- A finger lever on the keyhole face of a costume handcuff. It turns a cam inside between "free" and "locked".
- Datum: the cam's axis, x toward the chain.
- Cam: ends in an oblong tang, 3.1 x 1.9 mm with 0.6 mm corners, long side along the lever. It can be staked over a part 1.2 mm thick.
- Front plate: 0.15 mm below the lever.
- Stop: a dome 0.8 mm high and 3.2 mm across at (6.2, -6.2), which the lever must meet when it points 67 degrees below x. Free, it points 93 degrees below x.
- Nearby: a rivet head 7.2 mm away toward (-7.2, -5.5); the keyhole's edge, 15.3 mm away.
- Turning the cam takes up to 135 N mm. The finger may need 15 N at most, and may push with 40 N.
- Skin contact, sweat. 400,000 a year.

135 N mm at no more than 15 N needs a lever of at least 9 mm. I put the fingertip 11.2 mm out, for 12 N, and the lever ends at 12.9 mm, well short of the keyhole.

It is a flat blank of 1.21 mm DC01, chromed. An oblong hole of 3.25 x 2.05 mm takes the torque on the tang's flats, with 0.15 mm of play.

The outline tapers by 10 degrees a side from a 6.4 mm hub. That keeps metal round the hole, and brings the flank against the dome at the locked angle. It ends in a round tip 3.4 mm wide, with a pip 0.3 mm high, embossed for the finger to catch.

A hard push does not bend it: 40 N gives 40 × 9.6 = 384 N mm beside the hole, or about 54 MPa.

CAD program (CadQuery, mm):

```python
"""Lock lever."""

import math

import cadquery as cq

SHEET = 1.21  # 18 gauge: plates and levers
PLAY = 0.15
CORNER = 0.7  # usual radius of a small corner
LEVER_R, LEVER_LONG, LEVER_TAPER, LEVER_TIP_R, PIP_R, PIP_HIGH = 3.2, 11.2, 10, 1.7, 1.55, 0.3
TANG_LONG, TANG_WIDE, TANG_CORNER = 3.1, 1.9, 0.6


def polar(r, angle):
    return cq.Vector(r * math.cos(math.radians(angle)), r * math.sin(math.radians(angle)))


def emboss(r, high):
    """The bump over a sheet that lies on z = 0, and the dent under it."""
    centre = (0, 0, SHEET + high - r)
    above = cq.Workplane("XY", origin=(0, 0, SHEET)).box(2 * r, 2 * r, r, centered=(True, True, False))
    bump = cq.Workplane("XY").sphere(r).translate(centre).intersect(above)
    dent = cq.Workplane("XY").sphere(r - SHEET).translate(centre)
    return bump, dent


bump, dent = emboss(PIP_R, PIP_HIGH)
hub = polar(LEVER_R, 90 - LEVER_TAPER)
end = hub + polar(LEVER_LONG, -LEVER_TAPER)

lever = (
    cq.Workplane("XY")
    .moveTo(hub.x, hub.y)
    .lineTo(end.x, end.y)
    .lineTo(end.x, -end.y)
    .lineTo(hub.x, -hub.y)
    .threePointArc((-LEVER_R, 0), (hub.x, hub.y))
    .close()
    .extrude(SHEET)
)
tip = cq.Workplane("XY").center(LEVER_LONG, 0).circle(LEVER_TIP_R).extrude(SHEET)
lever = (
    lever.union(tip)
    .edges("|Z")
    .edges(cq.selectors.BoxSelector((LEVER_R, -LEVER_R, 0), (LEVER_LONG, LEVER_R, SHEET)))
    .fillet(CORNER)
)
tang = (
    cq.Workplane("XY")
    .rect(TANG_LONG + PLAY, TANG_WIDE + PLAY)
    .extrude(SHEET)
    .edges("|Z")
    .fillet(TANG_CORNER)
)
lever = lever.cut(tang)

# pip for a finger
lever = lever.union(bump.translate((LEVER_LONG, 0, 0))).cut(dent.translate((LEVER_LONG, 0, 0)))

result = lever
```
